The calf support of a try-on running blade slides up and down a post. Design the piece on its back that makes this possible.

All heights are from the middle of the support's fixing pattern:
- The support offers four M4 threaded inserts, 74 mm apart in height and 16 mm across, in a rib 28 mm wide.
- An M8 clamp screw on the post passes through this part. It sits 24 mm below the middle at the highest setting and 16 mm above it at the lowest.
- A 4 mm pin stands 8 mm above the screw and passes through too. Screw and pin should end the 40 mm travel.
- A 24 mm round spacer bears on the post side, which must be smooth.
- The calf pushes 500 N fore and aft, 5 mm above the middle.
- 40 a year, in sweat and damp.

At the highest setting the clamp sits far below the load. The upper pair of screws then carries 500 × 42 / 74 = 284 N on a 61 mm lever, or 17 Nm. Beside the slot, 19.6 mm of width at 6 mm thickness would give 118 mm³, and a stress of about 147 MPa. 7075-T6 yields at about 500 MPa, so such a plate would take a single push with ample margin. But the push reverses as the wearer runs, and the alloy's fatigue strength is only about 160 MPa, less once it is anodised. The plate is therefore 8 mm thick. This gives 209 mm³ and 83 MPa, about half that strength, which leaves room for the anodising. The spacer's designer is asked to shorten the spacer by 2 mm, from 16 to 14 mm. The support then stays where it is, and the clamp screw and the pin reach as far into their nut as before.

The plate is 86 × 28 mm, the width of the rib. Its slot is 8.4 mm wide and 54.4 mm long, set 1 mm low, so that the screw meets its lower end and the pin its upper end after 40 mm.

The four M4 holes are countersunk on the post side, which leaves that face clear to slide on the spacer. Screws 12 mm long reach 4 mm into the inserts, a full diameter. Blank and slot are cut by water jet, because a laser leaves fine cracks in the edges of 7075, the holes are drilled in a jig, and the rail is anodised.

CAD program (CadQuery, mm):

```python
"""Cuff rail. z = 0 slides on the spacer; x runs down the post from the middle of the fixing pattern"""

import cadquery as cq

M4, M5, M6, M8 = 4, 5, 6, 8
CLEAR = {M4: 4.5, M5: 5.5, M6: 6.6, M8: 8.4}  # clearance holes
SINK = {M4: 9.2, M5: 11.4}  # countersinks for ISO 10642 heads
PLAY = 0.1
RAIL_W, RAIL_T, RAIL_L, RAIL_R, RAIL_SCREWS, CUFF_TRAVEL = 28, 8, 86, 3, (74, 16), 40  # so thick, it bears 83 MPa as the push reverses
PIN_D = 4
PIN_UP = 8
RAIL_HOLES = [(i * RAIL_SCREWS[0] / 2, j * RAIL_SCREWS[1] / 2) for i in (-1, 1) for j in (-1, 1)]


def rail_blank():
    """The screw meets the slot's lower end, the pin its upper end."""
    return (
        cq.Workplane("XY")
        .box(RAIL_L, RAIL_W, RAIL_T, centered=(True, True, False))
        .edges("|Z")
        .fillet(RAIL_R)
        .faces(">Z")
        .workplane(origin=((M8 - PIN_D) / 4, 0, 0))
        .slot2D(CUFF_TRAVEL + PIN_UP + (PIN_D + M8) / 2 + 4 * PLAY, CLEAR[M8])
        .cutThruAll()
    )


rail = (
    rail_blank()
    .faces("<Z")
    .workplane(origin=(0, 0, 0))
    .pushPoints(RAIL_HOLES)
    .cskHole(CLEAR[M4], SINK[M4], 90)
)

result = rail
```
